Please design the upper deck of a student robot, which is also what people grab to pick it up.

Positions are x from the centre plane and y rearward, in the robot's own frame. Four posts carry the deck at x ±33.4, y −19.5 and 10. Each ends in a flat face, 5 mm across flats, with an M3 stud 10 long that takes a nut on top.

Two motors rise through the deck, to 7.3 mm above its underside. With their clips they fill x ±18.4, y 28 to 48, and their leads drop down beside them.

The deck takes 250 g of boards with M3 holes on a 10 mm grid, one of them 55 × 70 mm. Allow a 20 N upward snatch at any edge, corners included. Stay within x ±45 and y −70 to 65. It must not short a bare circuit board. Indoor use, 20 a year.

Boards lie straight on the deck, so it must insulate. 3 mm acrylic does, and laser cutting makes the outline, window and 52 holes without tooling.

The deck is 73.4 × 114, from y −54.5 to 59.5. Its window of 45.5 × 24.5 clears the motors by 2.2 mm front and back and by 4.3 at the sides, where the leads go down. Ahead of it, 80 mm of deck stays free for the large board.

The window leaves two side strips 13.95 wide, and these are the weak place. At the hole at y 35 a strip has 10.65 mm left. If one strip takes the whole 20 N from a rear corner, the stress is 20 × 24.5 / (10.65 × 9 / 6) = 31 MPa. That is under half of acrylic's bending strength, but the hole raises it locally, so a lifting test is needed. The window has 3 mm corners to limit cracking. The rear corners are notched by a 4 mm radius.

The part in CadQuery (millimetres):

```python
"""Top shelf."""

import cadquery as cq

RIGHT, LEFT = -1, 1
SIDES = (RIGHT, LEFT)
DRIVE_Y = 38
PLATE_T, PLATE_W, PLATE_R, GRID, GRID_HOLE = 3, 73.4, 3, 10, 3.3
POST_X, POST_Y = 33.4, (-19.5, 10)
SHELF_FRONT, TOP_REAR = -54.5, 59.5
GRID_FRONT, GRID_ROWS, GRID_COLUMNS = -50, 7, 5
REAR_ROW_Y, SIDE_HOLE_X, SIDE_HOLE_Y = 55, 32, (35, 45)
MOTOR_WINDOW, CORNER_NOTCH_R = (45.5, 24.5), 4


def paired(x, ys):
    return [(side * x, y) for side in SIDES for y in ys]


def row(y, count):
    return [((k - (count - 1) / 2) * GRID, y) for k in range(count)]


def shelf_grid():
    """Seven holes along the front edge and rows of five behind."""
    return [spot for k in range(GRID_ROWS) for spot in row(GRID_FRONT + k * GRID, GRID_COLUMNS + 2 * (k == 0))]


shelf = (
    cq.Workplane("XY")
    .moveTo(0, (SHELF_FRONT + TOP_REAR) / 2)
    .rect(PLATE_W, TOP_REAR - SHELF_FRONT)
    .extrude(PLATE_T)
    .edges("|Z and <Y")
    .fillet(PLATE_R)
    .pushPoints(paired(PLATE_W / 2, [TOP_REAR]))  # notched rear corners
    .circle(CORNER_NOTCH_R)
    .cutBlind(PLATE_T)
    .edges("|Z")
    .filter(lambda e: e.Center().y > SIDE_HOLE_Y[1])
    .fillet(2)
)

window = (
    cq.Workplane("XY")
    .center(0, DRIVE_Y)
    .rect(*MOTOR_WINDOW)
    .extrude(PLATE_T)
    .edges("|Z")
    .fillet(PLATE_R)
)

holes = (
    cq.Workplane("XY")
    .pushPoints(
        shelf_grid()
        + row(REAR_ROW_Y, GRID_COLUMNS + 2)
        + paired(SIDE_HOLE_X, SIDE_HOLE_Y)
        + paired(POST_X, POST_Y)
    )
    .circle(GRID_HOLE / 2)
    .extrude(PLATE_T)
)

result = shelf.cut(window).cut(holes)
```
